Core of the main brush in a robot vacuum cleaner: it carries the bristles and turns at 1,200 rpm. 50,000 are needed a year.

- Length 132.7 mm between two end collars, each 20 mm across.
- Each collar has a plug, 8.55 mm across and 7 mm long, that is bonded into the core. The plug at the driven end has a flat 3.27 mm from the axis and brings in the torque: 0.045 N m steady, 0.16 N m at stall.
- Bristles come as bought tufts on wire staples, 2.58 mm across at the root and 13.3 mm long. They are driven into holes, and their tips must run at a radius of 18.7 mm.
- The brush turns so that its underside moves rearward. It should bring dirt to the middle, where the suction is, and run without thumping.
- Hair and grit are part of daily use.

Tufts driven in on staples need tough plastic that does not split, and the end plugs need a bond. PC-ABS suits both; the plugs are set in solvent cement.

The core is 16.6 across. Tip radius less tuft length puts the holes' floors 5.4 from the axis. They are 2.5 across, so each tuft grips by 0.08.

There are 72 tufts in three V rows, 5.2 apart along the core. The rows twist by 5/3 degree per mm, with the ends leading, so contact runs from the ends to the middle and takes dirt along. Only a few tufts strike the floor at once, which avoids thumping. Six shallow facets twist with the rows, so every hole starts on a facet's middle.

Bores of 8.6 from both ends leave a 2 mm web near the middle and an even wall. One has a flat for the driven plug. The holes point all round, which no simple mould can release, so they are drilled after moulding.

The part in FreeCAD (millimetres):

```python
"""Roller core."""

import math
import FreeCAD as App
import Part
from FreeCAD import Vector


def polar(r, angle):
    return Vector(r * math.cos(math.radians(angle)), r * math.sin(math.radians(angle)), 0)


CORE_X = (-64.5, 68.2)
CORE_D = 16.6
TWIST, ROW_START, TUFT_PITCH, TUFT_D, TUFT_ROOT = 5 / 3, -45, 5.2, 2.5, 5.4  # TWIST: degrees a mm
TUFT_STEPS = range(-11, 13)


def flipped(shape):
    return shape.mirror(Vector(0, 0, 0), Vector(0, 0, 1))


def tuft_places():
    """Each roller tuft's place along the core, and its angle from straight down toward the rear."""
    return [(k * TUFT_PITCH, ROW_START + 120 * row + TWIST * abs(k) * TUFT_PITCH) for row in range(3) for k in TUFT_STEPS]


def at_roller_tuft(x, angle):
    turn = App.Rotation(Vector(1, 0, 0), angle + 180)
    return App.Placement(Vector(x, 0, 0) + turn.multVec(Vector(0, 0, TUFT_ROOT)), turn)


def twisted(section, length):
    """The section in (x, y), swept along z from 0 to length as it twists."""
    spine = Part.Wire([Part.makeLine(Vector(0, 0, 0), Vector(0, 0, length))])
    sweep = Part.BRepOffsetAPI.MakePipeShell(spine)
    sweep.setAuxiliarySpine(Part.makeHelix(360 / TWIST, length, 1), False, 0)
    sweep.add(section)
    sweep.build()
    sweep.makeSolid()
    return sweep.shape()


def bore(x0, x1, draft=0.5):
    """A round bore along x, which narrows from x0 toward x1 by the draft."""
    length = abs(x1 - x0)
    return Part.makeCone(8.6 / 2, 8.6 / 2 - length * math.tan(math.radians(draft)), length,
                         Vector(x0, 0, 0), Vector(x1 - x0, 0, 0))


def drive_flat(x0, x1, draft=0.5):
    """The material left above the flat of the drive's bore."""
    drop = abs(x1 - x0) * math.tan(math.radians(draft))
    corners = [Vector(x0, -5, 3.3), Vector(x1, -5, 3.3 - drop), Vector(x1, -5, 5), Vector(x0, -5, 5)]
    return Part.Face(Part.makePolygon(corners + corners[:1])).extrude(Vector(0, 10, 0))


def roller_blank():
    """The roller's core as moulded, along x; x = 0 is the point of the V. Its six facets twist with the rows."""
    r, start = CORE_D / 2, ROW_START - 90 + 30
    section = Part.Wire([
        Part.Arc(polar(r, start + 60 * k), polar(r - 0.35, start + 60 * k + 30), polar(r, start + 60 * k + 60)).toShape()
        for k in range(6)
    ])
    core = flipped(twisted(section, -CORE_X[0])).fuse(twisted(section, CORE_X[1]))
    along_x = App.Placement(Vector(0, 0, 0), App.Rotation(Vector(1, 1, 1), 120))
    core = core.transformed(along_x.toMatrix())
    drive = bore(CORE_X[0], -1).cut(drive_flat(CORE_X[0], -1))  # the flat takes the drive
    return core.cut(drive).cut(bore(CORE_X[1], 1))


core = roller_blank()
tip = Part.makeCone(0, TUFT_D / 2, 0.3 * TUFT_D, Vector(0, 0, -0.3 * TUFT_D))
hole = tip.fuse(Part.makeCylinder(TUFT_D / 2, 4))
core = core.cut([hole.transformed(at_roller_tuft(*place).toMatrix()) for place in tuft_places()])

result = core
Part.show(result)
```
